- Seals and protects a servo's lead where it leaves the case; the lead is flexed and handled by the owner.
- Lead: three cores of 1.2 mm side by side, 3.6 x 1.2 over all, straight through.
- Wall: 1.0 thick, opening 5.0 x 2.6 with 0.6 corners. The case splits across the opening, 0.6 above its middle, so the part is laid in and shut in.
- Inside, from the wall's outer face: a clamp starts at 2.0 mm. The floor is 2.0 below the lead's middle.
- Outside: no more than 7 mm beyond the wall, so that the servo still goes into its tray.
- A separate clamp takes the pull.
- Dust, grease, oily hands, up to 40 °C.
- 50,000 a year.

Because the case closes round it, this part can have a deep groove and still be laid in, without being squeezed through the opening. The neck is 5.2 x 2.8, so the 5.0 x 2.6 opening nips it by 0.2 each way and closes the gap at the split. It is 1.05 long for a 1.0 wall.

Either side is wider, 6.2 x 3.8, and holds it in the wall. The inner flange is 0.8 thick and ends 1.85 behind the wall's face, just short of the clamp, and 0.1 above the floor.

Outside, a boot 5.9 long thins from 3.8 to 3.0 high, so the lead bends over a length of rubber and not over the wall's edge. Its end is rounded by 0.4.

The slot is 3.4 x 1.0, which grips the 3.6 x 1.2 lead by 0.2. Nitrile rubber stands the gear grease. It is compression moulded round a blade that forms the slot.

The model, in build123d:

```python
"""Grommet. The lead runs along x; x = 0 is the outside of the case's wall."""

from build123d import *

WALL = 1.0
RIB = 0.8
INSIDE_R = 0.4
FIT = 0.05
WIRE_D = 1.2
BOOT_L, BOOT_ROOT, BOOT_TIP = 5.9, (6.2, 3.8), (6.2, 3.0)
NECK = (5.2, 2.8)
NECK_R = 0.6
GRIP = 0.2
LEAD_SLOT = (3 * WIRE_D - GRIP, WIRE_D - GRIP)

with BuildPart() as grommet:
    for x, size in ((0, BOOT_ROOT), (BOOT_L, BOOT_TIP)):
        with BuildSketch(Plane.YZ.offset(x)):
            SlotOverall(*size)
    loft(ruled=True)
    fillet(grommet.edges().group_by(Axis.X)[-1], INSIDE_R)
    # Neck and inner flange
    with BuildSketch(Plane.YZ):
        RectangleRounded(*NECK, NECK_R)
    extrude(amount=-WALL - FIT)
    with BuildSketch(Plane.YZ.offset(-WALL - FIT)):
        SlotOverall(*BOOT_ROOT)
    extrude(amount=-RIB)
    with BuildSketch(Plane.YZ):
        SlotOverall(*LEAD_SLOT)
    extrude(amount=BOOT_L, both=True, mode=Mode.SUBTRACT)

result = grommet.part
```
